Loose cables and fingers must stay out of a toothed belt drive inside our parcel robot. The guard covers its rear, top, bottom and left; another piece closes the right end.

Coordinates are from the floor under the wheel axis: x forward, y left, z up. The frame plate's face is at x 110. Two posts on it, 36 mm long with M4 threads, stand at (y, z) = (-25, 95) and (50, 80). The belt runs between x 77.25 and 102.25. Its large pulley, 69 mm across with a rim from x 75, turns at (-70, 104), and a 32 mm hub continues rearward. The small one, 37 mm across, sits at (53, 120) and shifts by 2.5 mm each way. Its motor's screws come back through the frame plate to x 104, at y 28 and 78 and z 95 and 145. The plate that holds their nuts lies at x 107 to 110, from y 21 to 85 and z 88 to 152. Both shift with the motor. A 12 mm axle passes at (-102, 130).

Lifting rails sweep past, their pins' heads at x 71.5. The guard must come off with shaft and axle in place, once a rod at (127, 138) is out. 1,000 a year.

Between the pins' heads at x 71.5 and the pulley's rim at x 75 there are 3.5 mm. A 1 mm sheet on the 36 mm posts lies from x 73 to 74, with 1.5 mm free behind it and 1 mm in front.

The guard is a tray of DC01 steel, laser cut with three bends and zinc plated. Its top and left walls reach forward to x 103, past the belt's edge and 1 mm short of the motor's screws, which they must pass on the way out. That leaves 7 mm open to the frame plate. At the bottom, such a gap would let a fingertip reach the belt on the large pulley, 6 mm inside, so the bottom wall runs on below the screws to x 107 and leaves 3 mm. At the top the belt is 9 mm inside, still within a fingertip's reach. The frame plate's designer is therefore asked for a 1 mm steel angle that laps the top wall, 1 mm above it, from x 99 to the plate and from y -112 to 17. It ends 4 mm short of the nuts' plate, but 6.5 mm when that is shifted fully out, which would let a fingertip in. So a tongue of the angle, from x 99 to 106, runs on to y 20. It stays 1 mm behind that plate when the motor is shifted in, and leaves no hole wider than 4.5 mm when it is shifted out. The plate itself narrows the rest of the gap to 4 mm. On the left, 7 mm stay open below that plate, but more than 20 mm from the belt. Inside, the tray is 79 mm high, which leaves at least 3 mm round the large pulley. The left wall keeps about 3 mm from the small pulley when that is shifted fully out.

To come off past shaft and axle, the tray has no right wall, and its back is slotted from that end. The slot is 34 mm wide for the 32 mm hub, and a notch beside it clears the axle by 2 mm. With the rod and two screws out, the tray draws off to the left.

Alone, the back doesn't keep fingers out: right of the hub the slot stays open, 26 mm wide and 34 mm high, onto the pulley's rim and the belt. The tray needs that slot to come off, so the designer of the piece at the right end is asked for a 1 mm steel angle, screwed on from the right, with one leg behind the slot at x 71.5 to 72.5, from y -114 to -70 and z 82 to 122, and a half-round notch 34 mm across for the hub. The pins' heads come as far forward as its rear face, but never below z 128, 6 mm above it. The tray still draws off past it, 0.5 mm in front. Without the two angles fingers can reach the belt, so the drive mustn't run until both are on.

CAD program (FreeCAD, mm):

```python
"""Belt guard. A tray between the lifting rails and the belt. It is open at one end, and slotted for shaft and axle, so that it draws out to the left."""

import math

import FreeCAD as App
import Part
from FreeCAD import Vector

PX = Vector(1, 0, 0)
PY = Vector(0, 1, 0)
PZ = Vector(0, 0, 1)
NZ = Vector(0, 0, -1)
CLEARANCE = {3: 3.4, 4: 4.5, 5: 5.5, 6: 6.6}  # ISO 273 holes by screw size
SHAFT, GUIDE_PIVOT = (-70, 104), (-102, 130)
SHEET_T, SHEET_CORNER = 2, 4
FRONT_PLATE_X = 110
GUARD_T, GUARD_Y, GUARD_Z, GUARD_DEEP, GUARD_SLOT, GUARD_NOTCH = 1, (-112, 78), (65, 146), 29, 34, 16
GUARD_BOTTOM_DEEP = 33  # the bottom wall passes below the motor's screws, and leaves a fingertip no way in
GUARD_POSTS = [(-25, 95), (50, 80)]
POST_L = 36
GUARD_X = FRONT_PLATE_X - POST_L  # inner face


def flange(root, out, up, width, leg, corner=0, t=SHEET_T):
    """A square bend and its leg. root: the middle of the web's edge, on the face inside the bend; out: the way the web runs; up: the way the leg runs."""
    along = out.cross(up)

    def point(x, y):
        return root + out * x + up * y - along * (width / 2)

    s = math.sqrt(0.5)
    edges = [
        Part.Arc(point(0, -t), point(2 * t * s, t - 2 * t * s), point(2 * t, t)).toShape(),
        Part.LineSegment(point(2 * t, t), point(2 * t, t + leg)).toShape(),
        Part.LineSegment(point(2 * t, t + leg), point(t, t + leg)).toShape(),
        Part.LineSegment(point(t, t + leg), point(t, t)).toShape(),
        Part.Arc(point(t, t), point(t * s, t - t * s), point(0, 0)).toShape(),
        Part.LineSegment(point(0, 0), point(0, -t)).toShape(),
    ]
    bent = Part.Face(Part.Wire(edges)).extrude(along * width)
    if corner:
        ends = [e for e in bent.Edges
                if abs(e.Length - t) < 1e-4 and abs((e.CenterOfMass - root).dot(up) - t - leg) < 1e-4]
        bent = bent.makeFillet(corner, ends)
    return bent


t = GUARD_T
(y0, y1), (z0, z1) = (GUARD_Y[0], GUARD_Y[1] - 2 * t), (GUARD_Z[0] + 2 * t, GUARD_Z[1] - 2 * t)
sides = [((y0 + y1 - t) / 2, z0, NZ, y1 - y0 - t, GUARD_BOTTOM_DEEP), ((y0 + y1 - t) / 2, z1, PZ, y1 - y0 - t, GUARD_DEEP), (y1, (z0 + z1) / 2, PY, z1 - z0 - 2 * t, GUARD_DEEP)]
walls = [flange(Vector(GUARD_X, y, z), out, PX, width, deep - t, SHEET_CORNER, t) for y, z, out, width, deep in sides]

x = GUARD_X - t
guard = Part.makeBox(t, y1 - y0, z1 - z0, Vector(x, y0, z0))

# slot for the shaft, open at the left end
r = GUARD_SLOT / 2
low, high = SHAFT[1] - r, SHAFT[1] + r
slot = Part.Wire([
    Part.LineSegment(Vector(x, y0, low), Vector(x, SHAFT[0], low)).toShape(),
    Part.Arc(Vector(x, SHAFT[0], low), Vector(x, SHAFT[0] + r, SHAFT[1]), Vector(x, SHAFT[0], high)).toShape(),
    Part.LineSegment(Vector(x, SHAFT[0], high), Vector(x, y0, high)).toShape(),
    Part.LineSegment(Vector(x, y0, high), Vector(x, y0, low)).toShape(),
])
guard = guard.cut(Part.Face(slot).extrude(PX * t))

# notch for the guide's axle, running into the slot
notch = Part.makeBox(t, GUIDE_PIVOT[0] + GUARD_NOTCH / 2 - y0, 2 * GUARD_NOTCH,
                     Vector(x, y0, GUIDE_PIVOT[1] - 1.5 * GUARD_NOTCH))
notch = notch.makeFillet(SHEET_CORNER, [e for e in notch.Edges
                                        if abs(e.Length - t) < 1e-4 and e.CenterOfMass.y > y0 + 1])
guard = guard.cut(notch)

for y, z in GUARD_POSTS:
    guard = guard.cut(Part.makeCylinder(CLEARANCE[4] / 2, t, Vector(x, y, z), PX))

for wall in walls:
    guard = guard.fuse(wall)

result = guard.removeSplitter()
Part.show(result)
```
